At the rear of a chest of drawers, this part crosses between the two back posts below the top row of drawers. It does two jobs: it carries an upright divider, and it gives the back panel something to be fixed to.

- The posts' inner faces are 826 mm apart and give a joint face 40 mm deep, which ends at the back panel's front surface.
- The divider stands on the rail at mid-length. It is 18 mm wide and 40 deep.
- The back panel is 6 mm thick and is drilled for 3 × 25 countersunk screws at 125 and 375 mm either side of the middle, on the rail's centreline.

When a child hangs on an open top drawer, the divider pulls the rail up with as much as 295 N. Nobody sees the part. 2,000 a year.

The pull at mid-span sets the section. If the rail took it alone on simple supports, the moment would be 295 × 826 / 4 = 61 Nm. A beech rail 40 deep and 18 high, weakened by the divider's dowel holes, has a section modulus of about 1,460 mm³, so the stress is 42 MPa, under half of what beech breaks at. In the chest the screwed-on back, a deep plate standing on edge, takes much of this.

The divider's two 8 mm dowels sit 20 mm apart in holes only 12 mm deep, so 6 mm of wood stays under them. The ends have the same pair of dowels, 16 mm deep.

Four 2.1 mm pilots in the rear face, 19 mm deep, meet the back's screws. The piece is sawn, bored in a jig and sealed rather than painted, as it is hidden.

CAD program (CadQuery, mm):

```python
"""Upper rear rail."""

import cadquery as cq

CASE_W = 950
POST_W = 62
RAIL_T = 18
RAIL_D = 40
EDGE_R = 1.5  # eased edges, which mark the seams of the frame
WIDE_W = CASE_W - 2 * POST_W
BACK_T = 6
ROOM = 1
DOWEL_D = 8
DOWEL_L = 30
DOWEL_SPREAD = 20
DOWEL_DEEP = DOWEL_L / 2 + ROOM
DIVIDER_DOWEL_IN = 11  # what a thin rail takes of the divider's dowel
BACK_SCREW_L = 25
BACK_SCREW_PILOT = 2.1
BACK_SCREW_X = [-375, -125, 125, 375]


def pair(middle, spread):
    return [middle - spread / 2, middle + spread / 2]


def rail(length=WIDE_W, dowel_deep=DOWEL_DEEP):
    body = cq.Workplane("XY").box(length, RAIL_D, RAIL_T).edges("|X").fillet(EDGE_R)
    for end in ("<X", ">X"):
        body = (
            body.faces(end)
            .workplane(origin=(0, 0, 0))
            .pushPoints([(y, 0) for y in pair(0, DOWEL_SPREAD)])
            .hole(DOWEL_D, dowel_deep)
        )
    return body


def make_upper_front_rail():
    return (
        rail()
        .faces(">Z")
        .workplane(origin=(0, 0, 0))
        .pushPoints([(0, y) for y in pair(0, DOWEL_SPREAD)])
        .hole(DOWEL_D, DIVIDER_DOWEL_IN + ROOM)
    )


front_rail = make_upper_front_rail()

# Pilot holes for screws that have passed through the back already.
result = (
    front_rail.faces(">Y")
    .workplane(origin=(0, 0, 0))
    .pushPoints([(x, 0) for x in BACK_SCREW_X])
    .hole(BACK_SCREW_PILOT, BACK_SCREW_L - BACK_T)
)
```
